- Lets an infrared data link look out through the side of a robot's cover while hiding it from sight.
- The cover is 3 mm thick, with a slot 30 × 10.5 mm with round ends. The window should end flush with the outside.
- The link unit is fixed behind it: 50 × 18 mm, with 3 mm ears and two M2.5 × 8 screws 42 mm apart.
- Its two lenses, 5 mm in diameter and 14 mm apart, stand 2 mm out of its face.
- The cover has no fixing points here, so this part must carry the unit, which weighs 25 g.
- Wiped clean now and then. One for each robot, 120 a year.

The material comes first: black acrylic of an infrared-transmitting grade passes infrared and looks closed. Common black acrylic is coloured with carbon black and blocks infrared, so the order must name the grade. Either kind mills cleanly, and 120 pieces do not pay for a mould. The cutter leaves a matt face that scatters the beam, so the floor of the recess and the front of the plug are polished after milling.

The part is a plug on a flange. The plug fills the slot with a 0.3 mm gap all round and ends flush, allowing 0.1 mm for adhesive behind the 3 mm wall. The flange, 52 × 20 mm, is bonded to the inside of the cover.

The flange also holds the link unit. Its two M2.5 threads lie 21 mm from the middle, beyond the ends of the slot, so they do not show from outside. At 6.8 mm thick it takes the 5 mm of screw that comes through the unit's ears.

A recess 3 mm deep in the back leaves 1 mm in front of the lenses. It is 28 mm long, so both look through the same flat face.

The part in CadQuery (millimetres):

```python
"""Infrared window."""

import cadquery as cq

BOND = 0.1
WALL = 3
SEAM = 0.3  # round the inserts in the shell's openings
LENS_FLANGE, LENS_RECESS = 6.8, 3
SLOT_L = 30
SLOT_H = 10.5
SLOT_SCREW = 21


def lens():
    """A plug for a slot in the shell, on a flange that is bonded behind it; z = 0 is the flange's back."""
    flange = cq.Workplane("XY").rect(52, 20).extrude(LENS_FLANGE).edges("|Z").fillet(5)
    outline = (
        cq.Workplane("XY")
        .slot2D(SLOT_L - 2 * SEAM, SLOT_H - 2 * SEAM)
        .extrude(LENS_FLANGE + BOND + WALL)
    )
    recess = cq.Workplane("XY").slot2D(SLOT_L - 2, SLOT_H - 2).extrude(LENS_RECESS)
    holes = (
        cq.Workplane("XY")
        .pushPoints([(SLOT_SCREW, 0), (-SLOT_SCREW, 0)])
        .circle(2.5 / 2)
        .extrude(LENS_FLANGE)
    )
    return flange.union(outline).cut(recess).cut(holes)


result = lens()
```
